The rear half of a robot figure's long skirt covers the chassis and has to come off from outside for service. Heights are from the floor and the rest from the column's axis: at the seam with the front half, which lies across that axis, the skirt is 264 mm to either side at its hem, 105 mm up, then 250 at 340, 227 at 500, 181 at 665 and 127 at its top, 822 mm up; inside it stands a deck of 255 mm radius at 162 to 166 mm. It is held by M5 threads 181 mm up, 38 degrees behind the side, and by M4 threads 14 mm behind the seam at 470 and 770 mm, while a hatch with M4 screws at 158 mm to either side, 187 and 337 mm up, gives access to batteries that stand from 168 to 335 mm and fuses 122 mm out. Guests brush against it; 200 a year.

A shell over 700 mm tall, in 200 copies a year, suits vacuum-formed ABS: the tool is one-sided and the sheet bends rather than cracks when a guest bumps it. The wall is 3 mm, which still passes the deck's edge with almost 2 mm to spare. The skirt narrows steadily upward, and its sides lean in by 2 degrees from the seam, so it pulls straight off its tool to the rear.

The battery window is routed, 292 x 190 mm with 16 mm corners. It runs from 167 to 357 mm, which lets a battery be lifted a little as it slides out, and it is wide enough for a hand at the fuses.

Four 6 mm holes round it take M4 rivet nuts, as the wall is too thin for threads. The fixing holes are drilled in a jig: 4.5 mm for the M4 screws, and 6.5 mm for the M5 ones, which leaves some freedom for the sheet's shrinkage.

The model, in CadQuery:

```python
"""Skirt back."""

import math
import cadquery as cq

X, Y, Z = cq.Vector(1, 0, 0), cq.Vector(0, 1, 0), cq.Vector(0, 0, 1)
SIDES = (1, -1)
CLEAR = {3: 3.4, 4: 4.5, 5: 5.5, 6: 6.6, 8: 9}  # clearance hole for each thread
GLUE = 0.2
SEAM = 0.15
DECK_T = 4
DECK_Z = 162
DECK_TOP = DECK_Z + DECK_T
LUG = (40, 30, 16)
LUG_ANGLE = 38
SKIRT_HOLE = 6.5
ARCH_POINTS = 21
DRAFT = 2
SHELL = 3
HEM_Z = 105
SKIRT_TOP = 822
SKIRT_ROWS = [  # z, half width, depth to the back
    (85, 265, 265), (180, 261, 261), (260, 256, 255), (340, 250, 246), (420, 241, 233), (500, 227, 215),
    (580, 207, 191), (665, 181, 160), (725, 159, 136), (785, 139, 113), (845, 120, 94)]
HATCH_Z = 262
HATCH_WINDOW = (292, 190)
HATCH_SCREWS = (316, 150)
RIVET_NUT_HOLE = 6
SPLICE_Z = {"Lower splice": 470, "Upper splice": 770}
SPLICE_SCREW_Y = 14
WINDOW_CORNER = 16
PAST = 12  # how far bodies and forming tools run on beyond a parting plane
FAR = 400  # outside every shell


def flowing(rows, count):
    """Rows at even steps, on curves that pass through the given ones and never overshoot."""
    steps = [math.dist(a, b) for a, b in zip(rows, rows[1:])]
    rates = [[(v - u) / h for u, v in zip(a, b)] for a, b, h in zip(rows, rows[1:], steps)]
    slopes = [rates[0], *([2 * p * q / (p + q) if p * q > 0 else 0 for p, q in zip(a, b)] for a, b in zip(rates, rates[1:])), rates[-1]]
    out = []
    for i in range(count):
        s, k = i * sum(steps) / (count - 1), 0
        while k < len(steps) - 1 and s > steps[k]:
            s, k = s - steps[k], k + 1
        t, h = s / steps[k], steps[k]
        out.append([(1 + 2 * t) * (1 - t) ** 2 * a + t * (1 - t) ** 2 * h * p + t * t * (3 - 2 * t) * b + t * t * (t - 1) * h * q
                    for a, b, p, q in zip(rows[k], rows[k + 1], slopes[k], slopes[k + 1])])
    return out


def arch(z, across, out):
    """Points of half an elliptic section, from -across over out to +across. The sides lean in by the draft."""
    points = []
    for k in range(ARCH_POINTS):
        c, s = -math.cos(k * math.pi / (ARCH_POINTS - 1)), math.sin(k * math.pi / (ARCH_POINTS - 1))
        lean = math.tan(math.radians(DRAFT)) * s * (1 - s) * out / across
        points.append(cq.Vector(across * c * (1 - lean), out * s, z))
    return points


def skirt_body(inset=0.0):
    """The solid lofted through the arches, its skin moved in by inset and carried on beyond the parting plane."""
    arches = [arch(*row) for row in flowing(SKIRT_ROWS, 16)]
    past = PAST + inset
    flare = past * math.tan(math.radians(DRAFT))
    last, wires = len(arches) - 1, []
    for i, row in enumerate(arches):
        points = []
        for k, point in enumerate(row):
            along = arches[min(i + 1, last)][k] - arches[max(i - 1, 0)][k]
            around = row[k + 1] - row[k - 1] if 0 < k < ARCH_POINTS - 1 else Y * (1 if k == 0 else -1)
            move = along.cross(around).normalized() * -inset
            if i in (0, last):
                move = cq.Vector(move.x, move.y, 0)
            points.append(point + move)
        feet = [points[-1], points[-1] + cq.Vector(flare, -past, 0), points[0] + cq.Vector(-flare, -past, 0), points[0]]
        wires.append(cq.Wire.assembleEdges([
            cq.Edge.makeSpline(points, parameters=list(range(ARCH_POINTS))),
            *(cq.Edge.makeLine(p, q) for p, q in zip(feet, feet[1:]))]))
    return cq.Solid.makeLoft(wires)


def on_skin(body, start, way):
    """Where a ray first meets a body, and the outward normal there."""
    inside = cq.Edge.makeLine(start, start + way * FAR).intersect(body)
    hit = min(inside.Vertices(), key=lambda v: (v.Center() - start).Length)
    face = min(body.Faces(), key=lambda f: f.distance(hit))
    point = hit.Center()
    normal = face.normalAt(point).normalized()
    return point, normal * -math.copysign(1, normal.dot(way))


outer = skirt_body()


def hatch_places():
    """Where the hatch's rivet nuts sit on the skirt."""
    w, h = HATCH_SCREWS
    return [on_skin(outer, cq.Vector(u * w / 2, 300, HATCH_Z + v * h / 2), Y * -1) for u in SIDES for v in SIDES]


def splice_places():
    """Where the back of the skirt is screwed to the splices: the lower pair, then the upper."""
    return [on_skin(outer, cq.Vector(side * 300, SPLICE_SCREW_Y, z), X * -side) for z in SPLICE_Z.values() for side in SIDES]


def lug_places():
    """Where the back lugs meet the inside of the skirt, on the middle deck, and the level way outward there."""
    inner = skirt_body(SHELL + GLUE / 2)
    angle = math.radians(LUG_ANGLE)
    places = []
    for side in SIDES:
        way = cq.Vector(side * math.cos(angle), math.sin(angle), 0)
        point, normal = on_skin(inner, way * FAR + Z * DECK_TOP, way * -1)
        places.append((point, cq.Vector(normal.x, normal.y, 0).normalized()))
    return places


def skirt_screws():
    """Where the back of the skirt is screwed to its lugs, from outside."""
    return [on_skin(outer, point + out * 20 + Z * (LUG[1] / 2), out * -1) for point, out in lug_places()]


# What is kept of the back shell
half_room = (
    cq.Workplane("XY")
    .box(600, FAR - SEAM / 2, SKIRT_TOP - HEM_Z, centered=(True, False, False))
    .translate((0, SEAM / 2, HEM_Z))
)

window = (
    cq.Workplane("XZ", origin=(0, 0, HATCH_Z))
    .rect(*HATCH_WINDOW)
    .extrude(-FAR)
    .edges("|Y")
    .fillet(WINDOW_CORNER)
)

skirt = cq.Workplane(obj=outer).cut(skirt_body(SHELL)).intersect(half_room).cut(window)

for d, places in ((RIVET_NUT_HOLE, hatch_places()), (CLEAR[4], splice_places()), (SKIRT_HOLE, skirt_screws())):
    holes = [cq.Solid.makeCylinder(d / 2, 4 * SHELL, point - normal * (2 * SHELL), normal) for point, normal in places]
    skirt = skirt.cut(cq.Workplane("XY").newObject(holes))

result = skirt
```
